On each side of a drone's landing gear, this part ties the front leg to the rear leg, low down.

- The legs are 20 mm tubes, 260 mm apart between their axes at this height.
- At each leg a clamp grips a round of 16 mm, from the leg's surface to 44 mm from the leg's axis.
- A third clamp, also for 16 mm, holds a cross member at the middle; it must be free to be set along the part.
- When the drone lands hard on one side, that cross member pulls sideways at the middle with up to 310 N.
- It is splashed with herbicide and fertiliser, and rinsed daily.
- Mass counts. 600 are needed a year.

All three clamps want a plain 16 mm round, and the load is bending, so a tube is the natural piece. I take 6061 with a 1 mm wall, saw it and anodise it.

The length is 260 - 20 = 240 mm. Each end then just meets the leg's surface, and its clamp grips it over 34 mm.

As a beam supported at the leg axes it sees 310 x 260 / 4 = 20 N m. The section modulus of 16 x 14 mm tube is 166 mm³, so the stress is 121 MPa, half of what the alloy stands. A solid bar would be over four times as heavy for no use.

There are no holes. They would weaken the middle, where the bending is greatest, and the cross member's clamp can be set anywhere along it.

CAD program (build123d, mm):

```python
"""Lower brace."""

import math
from build123d import *

LEG_TOP = 130  # half the distance between the two legs' axes
LEG_TUBE = 20
BRACE_TUBE = 16
TUBE_WALL = 1
BRACE_LENGTH = 2 * LEG_TOP - LEG_TUBE
Z = Vector(0, 0, 1)
ON_BASE = (Align.CENTER, Align.CENTER, Align.MIN)


def tan(degrees):
    return math.tan(math.radians(degrees))


def boss(d, at, along, length, draft=0, mode=Mode.ADD):
    """A round boss from a point along a direction; with draft it narrows that way."""
    with Locations(Plane(at, z_dir=along)):
        if draft:
            Cone(d / 2, d / 2 - length * tan(draft), length, align=ON_BASE, mode=mode)
        else:
            Cylinder(d / 2, length, align=ON_BASE, mode=mode)


def hole(d, at, along, depth, draft=0):
    boss(d, at, along, depth, draft, Mode.SUBTRACT)


def ring(outside, inside, height):
    """A tube, washer or gasket that stands on z = 0."""
    with BuildPart() as part:
        boss(outside, (0, 0, 0), Z, height)
        if inside:
            hole(inside, (0, 0, 0), Z, height)
    return part.part


d = BRACE_TUBE
length = BRACE_LENGTH

result = ring(d, d - 2 * TUBE_WALL, length)
```
